On a turning disc of 30 mm radius, this part locates two uprights that carry and shade a pair of light sensors. Take the disc's axis as datum, with the front toward −y. A 3 mm back plate stands on the disc with its front face at y = 12 mm, and has two openings at its foot, 6.25 mm wide and centred at x = ±7 mm. A 3 mm thick fin stands along the centre line; its lower tab runs from y = −9 to −21 mm and continues down into the disc. The fin brings in 10.9 N sideways, 11 mm from the axis, when the head hits its stop. A 3 mm motor shaft ends 0.5 mm above the disc. Annual quantity is 100, for dry rooms.

This is a locating piece, so accurate slots and tabs matter more than strength. Laser-cut 3 mm plywood gives them in one pass and glues well to the disc.

Two tabs, 6 × 3 mm, stick out behind at x = ±7 mm and enter the back plate's openings, ending flush with its rear face. Their corners have 0.5 mm chamfers to find the way in. The fin's tab drops through a slot of 3.25 × 12.25 mm, which also lines this piece up with the disc below. The slot's long sides take the stop force.

A 4 mm hole clears the end of the shaft. The sheet is 30 mm wide, and its nose is an arc of 29.5 mm radius, so it stays just inside the disc's edge. The front corners are rounded to R5.

The model, in build123d:

```python
"""Head base."""

from build123d import *

PLY = 3
PLAY = 0.25  # of a tab in its slot, taken up by the glue
SLOT = PLY + PLAY
LEAD_IN = 0.5  # on the corners of the rear tabs
DISC_D = 60
HEAD_W = 30
BASE_CORNER_R = 5
BASE_NOSE_R = 29.5
BASE_HOLE = 4
BACK_Y = 12  # face of the back plate, behind the axis
BASE_TAB_X, BASE_TAB_W = 7, 6
FIN_KEY_Y = -15
FIN_KEY_L = 12

with BuildPart() as base:
    with BuildSketch() as outline:
        Circle(BASE_NOSE_R)
        with Locations((0, BACK_Y)):
            Rectangle(HEAD_W, DISC_D, align=(Align.CENTER, Align.MAX), mode=Mode.INTERSECT)
        fillet([v for v in outline.vertices() if v.Y < 0 and abs(v.X) > HEAD_W / 4], BASE_CORNER_R)
        with Locations((0, BACK_Y + PLY / 2)), GridLocations(2 * BASE_TAB_X, 0, 2, 1):
            Rectangle(BASE_TAB_W, PLY)
        chamfer(outline.vertices().group_by(Axis.Y)[-1], LEAD_IN)
        Circle(BASE_HOLE / 2, mode=Mode.SUBTRACT)
        with Locations((0, FIN_KEY_Y)):
            Rectangle(SLOT, FIN_KEY_L + PLAY, mode=Mode.SUBTRACT)
    extrude(amount=PLY)

result = base.part
```
